Under a robot's track carriage, this piece holds one roller above the rail and one below it, at two of the four corners (600 a year). Heights are from the floor. It is welded to the carriage plate's underside at 352.5 mm. The bought rollers are 72 mm in diameter, with axes at 188.7 and 285.3 mm, one above the other. Their eccentric collars are 28 mm in diameter and 22 mm long, followed by an M24 thread to 48 mm that takes a 4 mm washer and a 12 mm nut. Each roller pushes with up to 8 kN, about 22 mm inboard of the face it is clamped to, as it overhangs the rail's edge. Seen from outside, a side-roller block is welded on at the left, 48 mm from the roller axes, between 220 and 279 mm up.

Stiffness and a good weld call for thick plate, while the studs allow only a short grip. I flame-cut 40 mm S235 and mill a slot 62 mm wide and 14 mm deep into the outer face. That leaves 26 mm at the studs, 25.5 mm after spot facing, so washer and nut end at 41.5 mm, within the thread. The slot runs out at the bottom edge and clears the 44 mm washers.

The left edge is upright, to take the side-roller block. The right edge slopes outward from 50 mm at the bottom to 100 mm at the top, which gives a 148 mm weld at the plate.

At the upper bore, 8 kN × 35 mm bends a floor 25.5 mm thick and at least 100 mm wide: about 26 MPa, which S235 bears easily.

The 28 mm bores fit the collars closely, and 50 mm spot faces give the rollers a square seat. Bored before welding, they also locate the bracket in the jig; the eccentrics take up the weld's draw in height. They cannot take up tilt, so the seats must be checked for square after welding, and the bracket pressed true where it has tilted, before the rollers go in.

The part in CadQuery (millimetres):

```python
"""Roller bracket left."""

import cadquery as cq

DECK = 390  # face that the arm stands on
FOOT_T = 20
TUBE = 180
TUBE_TOP = FOOT_T + TUBE
FACED = 0.5  # ground off the seats of the rails and the robot once they are welded on
SEAT_T = 25 - FACED
RAIL_T = 25
RAIL_LOW = TUBE_TOP + SEAT_T
RAIL_GROUND = 0.2
RAIL_TOP = RAIL_LOW + RAIL_T
PLATE_T = 30
PAD_T = 8 - FACED
PLATE_TOP = DECK - PAD_T
PLATE_LOW = PLATE_TOP - PLATE_T
ROLLER_D = 72
BRACKET_T = 40
BRACKET_LOW = 155
BRACKET_OUT = 48
BRACKET_IN = (100, 50)
SLOT_W = 62
SLOT_DEPTH = 14
ROLLER_COLLARS = {24: (28, 22), 20: (24, 18)}  # eccentric collar of a track roller, by its thread: diameter and length

ROLLER_Z = (RAIL_LOW + RAIL_GROUND - ROLLER_D / 2, RAIL_TOP - RAIL_GROUND + ROLLER_D / 2)
STUDS = [(0, z) for z in ROLLER_Z]


def bracket_blank(hand):
    """x runs along the track from the roller studs, y is the height above the floor; hand is the side of the upright edge."""
    corners = [
        (hand * BRACKET_OUT, BRACKET_LOW),
        (hand * BRACKET_OUT, PLATE_LOW),
        (-hand * BRACKET_IN[0], PLATE_LOW),
        (-hand * BRACKET_IN[1], BRACKET_LOW),
    ]
    return (
        cq.Workplane("XY")
        .polyline(corners)
        .close()
        .extrude(BRACKET_T)
        .edges("|Z")
        .edges("<Y")
        .fillet(5)
    )


hand = -1

slot = (
    cq.Workplane("XY", origin=(0, 0, BRACKET_T))
    .center(0, ROLLER_Z[1] - 100)
    .slot2D(200 + SLOT_W, SLOT_W, 90)
    .extrude(-SLOT_DEPTH)
)

# seats of the rollers
seats = cq.Workplane("XY").pushPoints(STUDS).circle(50 / 2).extrude(FACED)

# roller studs
studs = cq.Workplane("XY").pushPoints(STUDS).circle(ROLLER_COLLARS[24][0] / 2).extrude(BRACKET_T)

result = bracket_blank(hand).cut(slot).cut(seats).cut(studs)
```
